A cargo door hinged under a vehicle's roof has a 3 mm ABS skin on a welded aluminium frame. Along its top edge the skin would bow up between the frame's two ribs and leave the seal leaking. Design the member that stops this.

The ribs' inner faces are 524 mm apart; take the rear one as datum. Between them the skin's inner face falls in a gentle curve, by about 43 mm toward the front. The skin needs an elastic bed of at least 6 mm between itself and any metal, as it grows in the sun.

The seal is squeezed by 2.5 mm and pushes up with about 0.3 N per mm of length. It bears on the skin 4 to 9 mm in from the top edge. The member's middle lies 46 mm in from that edge, where the ribs can still take its ends. Someone may also press on the skin with 200 N. Rain is kept out, damp is not. The yearly number is 200.

The header is a strip on edge: 6 mm thick, 26 mm deep, welded to a rib at each end. Standing upright, it puts its depth against the seal's push. A ledge of 22 x 3 mm, welded flat along its upper edge, reaches toward the seal.

Its upper edge follows the skin 7 mm below it, so the adhesive bed keeps its thickness over the whole length. The lower edge repeats the curve, so the depth stays even. A straight bar would leave a wedge of adhesive instead. Laser cutting from 5052-H32 sheet gives the curve for nothing and welds to the aluminium frame. The ledge, of the same alloy, is thin enough to be pressed to the curve as it is welded. It lies level across, so toward the seal the bed grows, to about 10 mm at the rear.

Under 0.3 N/mm over 524 mm the strip alone would lift between 0.1 mm with rigid ends and 0.5 mm with free ones. But the seal bears 36 mm outside the strip's face. Even if the skin were clamped at the strip, 3 mm of ABS at 2200 MPa would bend up there by another 0.9 mm, and the seal would keep at best 1.1 to 1.5 mm of its 2.5 mm squeeze. Nor can a bed 6 mm wide clamp it: taken at 3 MPa, it resists tilting with 8 N mm per radian on each mm of length, while the seal turns the skin with 12. The skin would tip up and leave the seal far less.

The ledge widens the bed to 28 mm and leaves only 14 mm of skin free before the seal. There the header now lifts by at most 0.4 mm, its twist adds 0.3 mm, and the skin on its bed gives another 0.6 mm. At least 1.2 mm of squeeze is left, and somewhat more in truth, as the seal's push falls with its squeeze. A wider ledge would hold better, but it swings past the seal as the door opens: at 22 mm its rear corner clears the seal by about 2 mm, and at 25 mm it would scrape. The designer of the adhesive bead is asked to widen it over the header from 6 to 28 mm, as the ledge holds nothing unless the skin is bonded to it. A 200 N push in the middle gives at most 26 N m, or 40 MPa.

The model, in CadQuery:

```python
"""Front door header.

x runs forward and y up from the road midway between the axles, so the rear rib's inner face is at x = 200.6.
z runs through the thickness, away from the seal.
"""

import math
import cadquery as cq

BODY = [
    (-150, -1130, 1130, 425, 60, 80),
    (60, -1192, 1190, 468, 72, 88),
    (280, -1219, 1226, 498, 84, 98),
    (500, -1218, 1226, 507, 100, 121),
    (725, -1193, 1200, 495, 128, 158),
    (950, -1146, 1155, 488, 138, 175),
    (1150, -1075, 1084, 480, 143, 181),
    (1281, -1003, 960, 449, 141, 173),
    (1334, -878, 774, 381, 133, 153),
    (1368, -544, 468, 250, 103, 112),
    (1388, -200, 200, 90, 45, 45),
    (1388, 140, -140, -63, -31, -31),
]
WALL = 3
BELT = 725
RIB_T = 10
CAGE = 25
HOLD = 600
HOOPS = (150, 150 + CAGE + HOLD)
HOLD_X = (HOOPS[0] + HOOPS[1]) / 2
POST_L = 37
HINGE_FLOAT = 1.1
HEADER_Y, HEADER_T, HEADER_H = -180, 6, 26
HEADER_LEDGE = (22, 3)  # width toward the seal, thickness; a wider one would scrape the seal as the door opens
BED = 6


def ring(z, tail, nose, half, tail_corner, nose_corner):
    """The 24 control points of one row, from the nose round the left side."""

    def quarter(end, corner):
        return [(end, 0), (end - 0.08 * corner, 0.42 * half), (end - 0.3 * corner, 0.82 * half), (end - 1.1 * corner, 0.968 * half), (0.62 * end, 0.994 * half), (0.3 * end, half)]

    left = quarter(nose, nose_corner) + [(0, half)] + quarter(tail, -tail_corner)[::-1]
    return [(x, y, z) for x, y in left + [(x, -y) for x, y in left[-2:0:-1]]]


NET = [ring(*row) for row in BODY]


def surface(u, v):
    """A point of the cubic B-spline over NET."""

    def weights(t):
        return (1 - t) ** 3 / 6, (3 * t**3 - 6 * t * t + 4) / 6, (-3 * t**3 + 3 * t * t + 3 * t + 1) / 6, t**3 / 6

    i, j = math.floor(u), min(int(v), len(NET) - 4)
    terms = [(a * b, NET[j + m][(i + k - 1) % 24]) for k, a in enumerate(weights(u - i)) for m, b in enumerate(weights(v - j))]
    return cq.Vector(*(sum(w * p[axis] for w, p in terms) for axis in range(3)))


def grid():
    """Rows of points on the surface, each with its normal."""

    def spot(u, v):
        point = surface(u, v)
        return point, (surface(u + 1e-4, v) - point).normalized().cross((surface(u, v + 1e-4) - point).normalized()).normalized()

    steps = 3
    return [[spot(i / steps, j / steps) for i in range(24 * steps)] for j in range((len(NET) - 3) * steps + 1)]


def body(depth=0):
    """All that lies deeper than this under the surface."""
    spots = grid()
    rows = [[point - normal * depth for point, normal in row] for row in spots]
    for row, z in ((rows[0], spots[0][0][0].z), (rows[-1], rows[-1][0].z)):
        row[:] = [cq.Vector(p.x, p.y, z) for p in row]
    return cq.Solid.makeLoft([cq.Wire.assembleEdges([cq.Edge.makeSpline(row, periodic=True, parameters=list(range(len(row) + 1)))]) for row in rows])


INSIDE = body(WALL)


def pierce(x, y, z):
    """The height where a ray going up from inside meets the skin's inner face."""
    ray = cq.Edge.makeLine(cq.Vector(x, y, z), cq.Vector(x, y, z + 1000))
    return max(vertex.Z for vertex in ray.intersect(INSIDE).Vertices())


BOW_FACE = CAGE / 2 - RIB_T  # from the middle of the roof frame's hoop beside each rib, toward the other rib
RIB_FACE = BOW_FACE + POST_L + HINGE_FLOAT
DOOR_BAR_L = HOOPS[1] - HOOPS[0] - 2 * (RIB_FACE + RIB_T)


def band(outer, inner):
    """What lies between two curves."""
    return (
        cq.Workplane("XY")
        .moveTo(*outer[0])
        .spline(outer[1:], includeCurrent=True)
        .lineTo(*inner[-1])
        .spline(inner[-2::-1], includeCurrent=True)
        .close()
    )


def header_line(end, depth):
    """(x, height) so far under the skin's inner face at the header, from rib to rib."""
    along = [end * (HOLD_X + k * DOOR_BAR_L / 6) for k in range(-3, 4)]
    return [(x, pierce(x, HEADER_Y, BELT) - depth) for x in along]


end = 1

header = band(header_line(end, BED + 1), header_line(end, BED + 1 + HEADER_H)).extrude(HEADER_T)
ledge = band(header_line(end, BED + 1), header_line(end, BED + 1 + HEADER_LEDGE[1])).extrude(-HEADER_LEDGE[0])  # the ledge, welded on

result = header.union(ledge)
```
